This part turns a bingo cage's drum by hand and is also the drum's axle.

Datum: the drum's middle on the axle line, z toward the hand.

- Bearings: 4.6 mm holes in steel washers, from z 56.0 to 57.25 at both ends. The stand reaches z ±60.8 outside them.
- Drum hubs: steel washers with 4.2 mm holes, from z 45.1 to 46.3 at both ends. They must turn with the part.
- The drum is already between the bearings when this part is fitted from the hand's side.
- End float of 1 to 3 mm; a pull must not draw it out.
- Handle: a sleeve on a line 38 mm off the axle. Its bore narrows from 4.9 mm at z 71 to 4.4 mm at z 101. A push-on ring for a 4 mm shaft sits at z 101.5 to 102.5, and the shaft must end before z 105.5.
- 10 N across the handle's outer end, z 118.

Volume: 100,000 a year.

The ring and both sets of holes call for a 4 mm shaft. One rod of mild steel, bent from coil, gives axle, arm and handle pin without a joint. The bends have a 6 mm centreline radius, and the pin ends at z 105, 2.5 mm beyond the ring.

The rod has to pass four holes, so it stays plain until it is in place and welded to the hubs. Then two ears, 6 mm across, are pinched up just inside the bearings. They can't enter the 4.6 mm holes and leave 1.5 mm of float. Beyond the far bearing the tail is pressed to 7.5 by 1.8 mm, a second guard against being pulled out.

The pinching leaves a core 2.4 mm thick, with a modulus of about 3.4 mm³. A load of 10 N, 61 mm outside the bearing, gives 610 N mm and 180 MPa there. That is below the 235 MPa yield, and it is the rod's weakest place.

The part in CadQuery (millimetres):

```python
"""Crank."""

from math import atan2, cos, pi, sin
import cadquery as cq

frame_d = 3.5
frame_y = 59
washer_t = 1.21
axle_d = 4
crank_r = 38
crank_z = 66.5
crank_bend = 6
end_float, ear_span, ear_core, ear_length, ear_t = 1.5, 6, 2.4, 2.5, 1
spade_z, spade_w, spade_t, spade_neck, spade_length = 61.5, 7.5, 1.8, 1, 3.5
grip_z = 71
bore_length = 30
grip_float = 0.5
clip_h = 1
pin_past_clip = 2.5
blend = 0.6
bearing_z = frame_y - frame_d / 2 - washer_t
clip_z = bore_length + grip_float
pin_length = clip_z + clip_h + pin_past_clip
ear_z = bearing_z - end_float / 2 - ear_length / 2

crank_path = (
    cq.Workplane("XZ")
    .moveTo(0, -spade_z)
    .lineTo(0, crank_z - crank_bend)
    .tangentArcPoint((crank_bend, crank_bend))
    .lineTo(crank_r - crank_bend, crank_z)
    .tangentArcPoint((crank_bend, crank_bend))
    .lineTo(crank_r, grip_z + pin_length)
)
rod = cq.Workplane("XY", origin=(0, 0, -spade_z)).circle(axle_d / 2).sweep(crank_path)

# Ears, pinched up inside each bearing once the axle is in
pinch_x = (axle_d + ear_core) / 2
pinches = (
    cq.Workplane("XY")
    .pushPoints([(x, 0, z) for x in (-pinch_x, pinch_x) for z in (-ear_z, ear_z)])
    .box(axle_d, axle_d, ear_length)
)
ears = (
    cq.Workplane("XY")
    .pushPoints([(0, 0, ear_z), (0, 0, -ear_z)])
    .box(ear_span, ear_t, ear_length)
)


def axle_point(angle):
    return cq.Vector(axle_d / 2 * cos(angle), axle_d / 2 * sin(angle), -spade_z)


def spade_point(x, y):
    return cq.Vector(x, y, -spade_z - spade_neck)


# The tail is pressed flat outside the stand's far side, so that no pull draws it out of its bearing
flat_x, flat_y = (spade_w - spade_t) / 2, spade_t / 2
corner = atan2(flat_y, flat_x)
angles = [0, pi - corner, pi + corner, 2 * pi - corner, 2 * pi]
round_edges = [
    cq.Edge.makeThreePointArc(axle_point(a), axle_point((a + b) / 2), axle_point(b))
    for a, b in zip(angles, angles[1:])
]
flat_edges = [
    cq.Edge.makeLine(spade_point(flat_x, flat_y), spade_point(-flat_x, flat_y)),
    cq.Edge.makeThreePointArc(
        spade_point(-flat_x, flat_y), spade_point(-spade_w / 2, 0), spade_point(-flat_x, -flat_y)
    ),
    cq.Edge.makeLine(spade_point(-flat_x, -flat_y), spade_point(flat_x, -flat_y)),
    cq.Edge.makeThreePointArc(
        spade_point(flat_x, -flat_y), spade_point(spade_w / 2, 0), spade_point(flat_x, flat_y)
    ),
]
neck_faces = [cq.Face.makeRuledSurface(r, f) for r, f in zip(round_edges, flat_edges)]
neck_faces += [
    cq.Face.makeFromWires(cq.Wire.assembleEdges(edges)) for edges in (round_edges, flat_edges)
]
neck = cq.Workplane(obj=cq.Solid.makeSolid(cq.Shell.makeShell(neck_faces)))
spade = (
    cq.Workplane("XY", origin=(0, 0, -spade_z - spade_neck))
    .slot2D(spade_w, spade_t)
    .extrude(-spade_length)
    .faces("<Z")
    .edges()
    .fillet(blend)
)

result = rod.cut(pinches).union(ears).union(neck).union(spade)
```
